This piece joins a hanging robot arm to its carriage. Heights count from the carriage face, sizes from the arm's turning axis. The carriage has M24 threads at (±330, ±200) and (±265, ±285) mm and 20 mm pins at (±345, 0). At 275 mm sits the turning gear: a 450 mm spigot, 13 mm deep, and a 520 mm flange with 20 M16 screws on 486 mm and a 10 mm pin midway between two of them, at (0, 243). The arm loads it with up to 30 kNm of tilt in motion. An end-stop bracket needs four M16 threads, 56 mm apart, at x = −305 and height 258. A 300 × 220 mm connector panel stands at x = −420, centred at height 150, with eight M6 screws at (±138, ±65) and (±60, ±98) mm from its centre; its 28 mm cable bundle turns into the hollow axis and needs a clip there, on a bracket with two M6 screws at (0, 17) and (0, 37). Trucks carry the 1.1 t arm on forks 700 mm apart. Coolant mist; 30 a year.

Flange, gear seat, connector box and fork pockets in one piece suggest a casting. At 30 a year that means sand, and ductile iron for stiffness and sound threads.

The body is a cone with 16 mm walls, 325 mm in radius near the carriage and 266 mm at the gear. At the narrow end 30 kNm gives about 9 N/mm², so stiffness and pouring set the wall.

The flange is 754 mm over its flats and 38 to 46 mm thick, with seats for the eight bolts faced down to 36 mm. Its underside is a ring, milled flat so that it sits without rocking.

Two pockets, 194 × 94 mm inside, run through the sides for the forks. The box opens inward, so cables pass from panel to axis without leaving the casting. A 40 mm wide bridge across the open bottom carries the cable clip. The stop bracket sits on the box's thick rim, where its threads find 22 mm of iron.

The model, in build123d:

```python
"""Base."""

import math
from collections import namedtuple
from functools import cache
from build123d import *

PITCH = {3: 0.5, 4: 0.7, 5: 0.8, 6: 1, 8: 1.25, 10: 1.5, 12: 1.75, 16: 2, 20: 2.5, 24: 3}
CLEARANCE = {3: 3.4, 4: 4.5, 5: 5.5, 6: 6.6, 8: 9, 10: 11, 12: 13.5, 16: 17.5, 24: 26}
LEAD_IN = 0.5
STOCK, DRAFT, TOOLING_HOLE, DRILL_POINT = 4, 2, 6.6, 118
SLOPE = math.tan(math.radians(DRAFT))
BASE_SQUARE, BASE_R, BASE_FLANGE, BASE_TOP, BASE_WALL, BASE_CONE = 754, 425, 36, 275, 16, (325, 266)
FORK_Y, FORK_Z, FORK_W, FORK_H, FORK_L, FORK_WALL = 350, 195, 220, 120, 440, 13
BOX_X = -420
BOX_W = 300
BOX_H = 220
BOX_Z = 150
BOX_RIM = 24
BASE_BOLT_PAIRS, BASE_DOWEL_X = ((660, 400), (530, 570)), 345
BRIDGE_W, BRIDGE_Z = 40, (12, 32)
A1_CASE = 450
A1_Z = (262, 305, 390, 404)
STOP_R = 305
STOP_SEAT_Z = 258
STOP_W = 60
WAYS = {"+X": (1, 0, 0), "-X": (-1, 0, 0), "+Y": (0, 1, 0), "-Y": (0, -1, 0), "+Z": (0, 0, 1), "-Z": (0, 0, -1)}
Holes = namedtuple("Holes", "way points d depth kind blind pitch", defaults=(None, False, None))
Seat = namedtuple("Seat", "way points d height bore boss mouth", defaults=(0, 0, 0))
Groove = namedtuple("Groove", "way points d width land")
Flat = namedtuple("Flat", "way points along length width height corner")


def facing(way, at=(0, 0, 0)):
    """A way is one of the six names, or a radial direction."""
    return Plane(origin=at, z_dir=WAYS.get(way, way), x_dir=(0, 0, 1) if way not in WAYS else (0, 1, 0) if "X" in way else (1, 0, 0))


def polar(r, angle):
    return r * math.cos(math.radians(angle)), r * math.sin(math.radians(angle))


def spread(axis, centre, offsets):
    """Points about a centre, in the plane across that axis."""
    x, y, z = centre
    return [{"X": (x, y + u, z + v), "Y": (x + u, y, z + v), "Z": (x + u, y + v, z)}[axis] for u, v in offsets]


def ring(axis, centre, d, count, start=0.0, skip=()):
    return spread(axis, centre, [polar(d / 2, (k + start) * 360 / count) for k in range(count) if k not in skip])


def corners(u, v):
    return [(a * u / 2, b * v / 2) for a in (-1, 1) for b in (-1, 1)]


def row(count, pitch):
    return [(k - (count - 1) / 2) * pitch for k in range(count)]


def shifted(points, way, by):
    return [tuple(Vector(p) + Vector(WAYS.get(way, way)) * by) for p in points]


def fit(way, points, d, height, bore=0):
    """A seat with a lead-in, for a bearing, seal or spigot."""
    return Seat(way, points, d, height, bore, mouth=height)


def dowel_holes(way, d, *points):
    return Holes(way, list(points), d, d + 4, "ream", True)


def pitch_of(holes):
    return holes.pitch or PITCH.get(holes.d, 0)


def drill_size(holes):
    return {"tap": round(holes.d - pitch_of(holes) + 0.01, 1), "ream": holes.d - 0.3, None: holes.d}[holes.kind]


def drill_depth(holes):
    """To the end of the full diameter."""
    return holes.depth + (2 * pitch_of(holes) if holes.kind == "tap" else 0)


def point_length(d):
    return d / 2 / math.tan(math.radians(DRILL_POINT / 2))


def turned(profile, on=Plane.XY):
    """A solid of revolution from (radius, height) corners; a third number rounds that corner."""
    return on * Solid.revolve(Plane.XZ * outline(profile), 360, Axis.Z)


def outline(points):
    face = Face(Wire.make_polygon([(p[0], p[1], 0) for p in points]))
    for p in points:
        if len(p) > 2:
            face = face.fillet_2d(p[2], [min(face.vertices(), key=lambda v: math.hypot(v.X - p[0], v.Y - p[1]))])
    return face


def rod(d, z0, z1, on=Plane.XY):
    return Solid.make_cylinder(d / 2, abs(z1 - z0), on.offset(min(z0, z1)))


def prism(points, z0, z1, on=Plane.XY):
    return on * Solid.extrude(Pos(0, 0, z0) * outline(points), (0, 0, z1 - z0))


def oblong(w, h, r, x=0, y=0):
    return [(x + a * w / 2, y + b * h / 2, r) for a, b in ((-1, -1), (1, -1), (1, 1), (-1, 1))]


def drafted(w, h, r, length, on):
    """An oblong boss of that size at its tip, which grows by the draft toward the plane."""
    grow = length * SLOPE
    return Solid.make_loft([on * outline(oblong(w + 2 * grow, h + 2 * grow, r + grow)).outer_wire(), on.offset(length) * outline(oblong(w, h, r)).outer_wire()], True)


def remove(*solids):
    add(list(solids), mode=Mode.SUBTRACT)


def machine(*features):
    """Cuts holes, seats and flats from the part that is being built."""
    cutters = []
    for f in features:
        if isinstance(f, Flat):
            places = [Plane(origin=p, z_dir=WAYS[f.way], x_dir=WAYS[f.along]) for p in f.points]
            cutters += [prism(oblong(f.length, f.width, min(f.corner, f.width / 2 - 0.001)), 0, f.height, on) for on in places]
            continue
        if isinstance(f, Groove):
            clear = f.land / 2 + math.copysign(0.1, f.land - f.d)
            profile = [(f.d / 2, 0), (clear, 0), (clear, f.width), (f.d / 2, f.width)]
        elif isinstance(f, Seat):
            wall = lambda r, lead: [(r, 0), (r, f.mouth - LEAD_IN), (r + lead, f.mouth)] + [(r + lead, f.height)] * (f.height > f.mouth) if f.mouth and lead else [(r, 0), (r, f.height)]
            profile = wall(f.d / 2, 0 if f.boss else LEAD_IN) + wall(f.boss / 2, -LEAD_IN if f.boss else 0)[::-1]
        else:
            r, deep = drill_size(f) / 2, drill_depth(f)
            mouth = [(f.d / 2 + LEAD_IN, 0), (f.d / 2, -LEAD_IN)] if f.kind == "ream" else [(f.d / 2, 0)]
            tip = [(r, -f.depth)] * bool(f.kind) + [(r, -deep)] * (f.kind == "tap") + [(0, -deep - point_length(2 * r))]
            profile = [(0, 0), *mouth, (f.d / 2, -f.depth), *(tip if f.blind else [(0, -f.depth)])]
        cutter = turned(profile)
        cutters += [facing(f.way, p) * cutter for p in f.points]
    if cutters:
        remove(*cutters)


BASE_BOLTS = [(*p, 0) for p in corners(*BASE_BOLT_PAIRS[0]) + corners(*BASE_BOLT_PAIRS[1])]
BASE_DOWELS = Holes("-Z", [(x, 0, 0) for x in (-BASE_DOWEL_X, BASE_DOWEL_X)], 20, 22, "ream", True)
A1_CASE_TAPS = Holes("+Z", ring("Z", (0, 0, BASE_TOP), 486, 20, 0.5), 16, 28, "tap", True)
PANEL_TAPS = Holes("-X", spread("X", (BOX_X, 0, BOX_Z), corners(BOX_W - BOX_RIM, 130) + corners(120, BOX_H - BOX_RIM)), 6, 14, "tap", True)
A1_CASE_DOWEL = dowel_holes("+Z", 10, (0, 243, BASE_TOP))
STOP_SCREWS = row(4, 56)
STOP_TAPS = Holes("+Z", [(-STOP_R, y, STOP_SEAT_Z) for y in STOP_SCREWS], 16, STOP_SEAT_Z - BOX_Z - BOX_H / 2 + BOX_RIM, "tap")
BRIDGE_TAPS = Holes("+Z", [(0, y, BRIDGE_Z[1]) for y in (17, 37)], 6, BRIDGE_Z[1] - BRIDGE_Z[0], "tap")
BASE_TOOLING = [Holes("+Z", [(0, y, BRIDGE_Z[1]) for y in (-170, -110, 110, 170)], TOOLING_HOLE, BRIDGE_Z[1] - BRIDGE_Z[0])]
BASE_CUTS = [Seat("-Z", [(0, 0, 0)], 2 * BASE_R + 10, 14, 590), Seat("+Z", [(0, 0, BASE_TOP)], 2 * BASE_CONE[1] + 8, 12, 410),
             fit("+Z", [(0, 0, A1_Z[0] - 1)], A1_CASE, BASE_TOP - A1_Z[0] + 1, 410), Seat("+Z", shifted(BASE_BOLTS, "+Z", BASE_FLANGE), 50, 16),
             Flat("+Z", [(-STOP_R, 0, STOP_SEAT_Z)], "+X", STOP_W + 4, BOX_W + 30, 8, 10), STOP_TAPS, A1_CASE_DOWEL,
             Holes("+Z", shifted(BASE_BOLTS, "+Z", BASE_FLANGE), CLEARANCE[24], BASE_FLANGE), BASE_DOWELS, A1_CASE_TAPS, PANEL_TAPS, BRIDGE_TAPS]


def ridged(half, z0, z1, slope, on):
    """A slab whose two faces fall away from the parting to z0 and z1 at its edges."""
    rise = half * slope
    return prism([(-half, z0), (0, z0 - rise), (half, z0), (half, z1), (0, z1 + rise), (-half, z1)], -600, 600, on)


def base_flange(underside):
    half = BASE_SQUARE / 2
    with BuildPart() as flange:
        add(rod(2 * BASE_R, underside, 60))
        add(ridged(half, -40, BASE_FLANGE + 2, 0.02, Plane.XZ), mode=Mode.INTERSECT)
        add(ridged(half + 1, -half + 8, half - 8, 0.02, Plane.XY), mode=Mode.INTERSECT)
    return flange.part


@cache
def base_skin():
    half, (low, high) = BASE_SQUARE / 2, BASE_CONE
    with BuildPart() as skin:
        add(turned([(0, 10), (low + 22, 10), (low + 22, 30), (low, 52, 20), (high, BASE_TOP - 45, 60), (high, BASE_TOP + 20), (0, BASE_TOP + 20)]))
        add(ridged(half, 0, BASE_TOP - 1, 0.018, Plane.XZ), mode=Mode.INTERSECT)
        add(base_flange(-STOCK))
        for way in ("+X", "-X"):
            add([drafted(FORK_W, FORK_H, 18, FORK_L / 2, facing(way, (0, y, FORK_Z))) for y in (-FORK_Y, FORK_Y)])
        add(drafted(BOX_W, BOX_H, 20, 190, facing("-X", (BOX_X + 190, 0, BOX_Z))))
        add(drafted(BOX_W + 380 * SLOPE, BOX_H + 380 * SLOPE, 20 + 190 * SLOPE, 50, facing("-X", (BOX_X + 240, 0, BOX_Z))))
    return skin.part


@cache
def base_rooms():
    """The inside with the connector box, and the two fork pockets."""
    low, high = (r - BASE_WALL for r in BASE_CONE)
    pockets = lambda wall: [prism(oblong(FORK_W - 2 * wall, FORK_H - 2 * wall, 20 - wall, y, FORK_Z), -FORK_L / 2 - 1, FORK_L / 2 + 1, Plane.YZ) for y in (-FORK_Y, FORK_Y)]
    with BuildPart() as room:
        add(turned([(0, -20), (low - 4, -20), (low - 4, 62, 30), (high + 4, BASE_TOP - 58, 10), (212, BASE_TOP - 44, 6), (212, BASE_TOP + 20), (0, BASE_TOP + 20)]))
        add(prism(oblong(BOX_W - 2 * BOX_RIM, BOX_H - 2 * BOX_RIM, 12, 0, BOX_Z), BOX_X - 1, -150, Plane.YZ))
        remove(*pockets(0), prism(oblong(BRIDGE_W, BRIDGE_Z[1] - BRIDGE_Z[0], 2, 0, sum(BRIDGE_Z) / 2), -400, 400, Plane.XZ))
    return [room.part, *pockets(FORK_WALL)]


with BuildPart() as part:
    add(base_skin())
    remove(*base_rooms())
    machine(*BASE_TOOLING, *BASE_CUTS)

result = part.part
```
